Each wheel of a pool robot turns on a fixed axle that sticks out from a plastic support, and 80,000 such axles are needed a year. Taking the support's outer face as zero, its 8.1 mm bore runs 29.5 mm inward to a flat face, where there is room for a spanner; outward, the wheel brings two plastic bushes of 10 mm bore whose flanges end at 3 and 45 mm. The worst load is 150 N across the axle, 42 mm out, in chlorinated or salt water, and the wheel has to come off outward with a screwdriver.

Salt water and a bending load of 150 N x 42 mm = 6.3 N m point to 316 stainless steel. At the support's face the 8 mm shank sees 125 MPa, below the yield of about 200 MPa. At 80,000 a year it is cold headed from wire, and its M8 thread is rolled.

A collar 2.7 mm thick seats on the support and takes the nut's pull. It is trimmed to 14 mm across flats, so that a spanner can hold it while the nut is tightened.

The journal is 9.8 mm, which leaves the bushes running room. It ends at 45.3 mm, 0.3 mm beyond the outer flange. A washer screwed against its end therefore keeps the wheel on without clamping it. An M5 hole, tapped 10 mm deep, takes that screw.

The part in build123d (millimetres):

```python
"""Stub axle. It lies along z and points outward to +z; the support's outer face, the brief's zero, is at z = 154."""

import math
from build123d import *

DRAFT = 1.0
UP = (0, 0, 1)
STUB_END = 112
STUB_SEAT = 154
HUB_IN = 158
STUB_TIP = 199.3
STUB_D = 9.8
STUB_THREAD = 8
STUB_FLATS = 14
KEEPER_THREAD = 5
KEEPER_DEEP = 10


def tan(degrees):
    return math.tan(math.radians(degrees))


def polar(r, degrees, x=0, y=0):
    return x + r * math.cos(math.radians(degrees)), y + r * math.sin(math.radians(degrees))


def outline(corners, inset=0, z=0):
    """A closed line through corners (x, y, radius), counter-clockwise, moved in by inset."""
    spots, ends = [Vector(c[0], c[1], z) for c in corners], []
    for k, spot in enumerate(spots):
        a, b = (spot - spots[k - 1]).normalized(), (spots[(k + 1) % len(spots)] - spot).normalized()
        turn = math.atan2(a.cross(b).Z, a.dot(b))
        inward = Vector(UP).cross(a + b).normalized()
        spot += inward * (inset / math.cos(turn / 2))
        r = max(corners[k][2] - math.copysign(1, turn) * inset, 0.5) if corners[k][2:] and corners[k][2] else 0
        run = r * abs(math.tan(turn / 2))
        ends.append((spot - a * run, spot + inward * math.copysign(r / math.cos(turn / 2) - r, turn), spot + b * run, r))
    edges = []
    for k, (a, mid, b, r) in enumerate(ends):
        edges += ([Edge.make_three_point_arc(a, mid, b)] if r else []) + [Edge.make_line(b, ends[(k + 1) % len(ends)][0])]
    return Wire(edges)


def prism(corners, start, end, draft=DRAFT, inset=0, on=Plane.XY):
    """The outline at height start, narrowing by draft on its way to end."""
    foot, way, lean = outline(corners, inset, start), Vector(0, 0, end - start), abs(end - start) * tan(draft)
    radii = [c[2] for c in corners if c[2:] and c[2]]
    if draft and (len(radii) == len(corners) or any(r < abs(inset) + abs(lean) + 0.5 for r in radii)):  # rounded all round, or a radius would run out
        return on * Solid.make_loft([foot, outline(corners, inset + lean, end)], ruled=True)
    form = Solid.extrude(Face(foot), way)
    return on * (form.draft(form.faces() - form.faces().filter_by(Plane.XY), Plane((0, 0, start), z_dir=way), draft) if draft else form)


def turned(profile):
    """A profile (r, z, corner radius), turned about z."""
    return Solid.revolve(Plane.XZ * Face(outline(profile)), 360, Axis.Z)


def tapped(d, pitch, deep, top):
    """A blind tapped hole, drilled 2 deeper than its thread."""
    r = (d - pitch) / 2
    return turned([(0, top - deep - 2 - r * tan(31)), (r, top - deep - 2), (r, top - deep), (d / 2, top - deep), (d / 2, top), (0, top)])


def hexagon(flats):
    return [polar(flats / math.sqrt(3), 60 * k) for k in range(6)]


STUB_COLLAR, STUB_FACE = 16.4, HUB_IN - 1.3
STUB_PROFILE = [(0, STUB_END), (STUB_THREAD / 2 - 0.8, STUB_END), (STUB_THREAD / 2, STUB_END + 0.8), (STUB_THREAD / 2, STUB_SEAT), (STUB_COLLAR / 2, STUB_SEAT), (STUB_COLLAR / 2, STUB_FACE),
                (STUB_D / 2, STUB_FACE), (STUB_D / 2, STUB_TIP - 0.5), (STUB_D / 2 - 0.5, STUB_TIP), (0, STUB_TIP)]
KEEPER_PITCH = 0.8

with BuildPart() as stub:
    with BuildSketch(Plane.XZ):
        Polygon(*STUB_PROFILE, align=None)
    revolve(axis=Axis.Z)
    add(prism(hexagon(STUB_FLATS), STUB_END, STUB_TIP, 0), mode=Mode.INTERSECT)  # a spanner holds the collar while the nut is tightened
    add(tapped(KEEPER_THREAD, KEEPER_PITCH, KEEPER_DEEP, STUB_TIP), mode=Mode.SUBTRACT)

result = stub.part
```
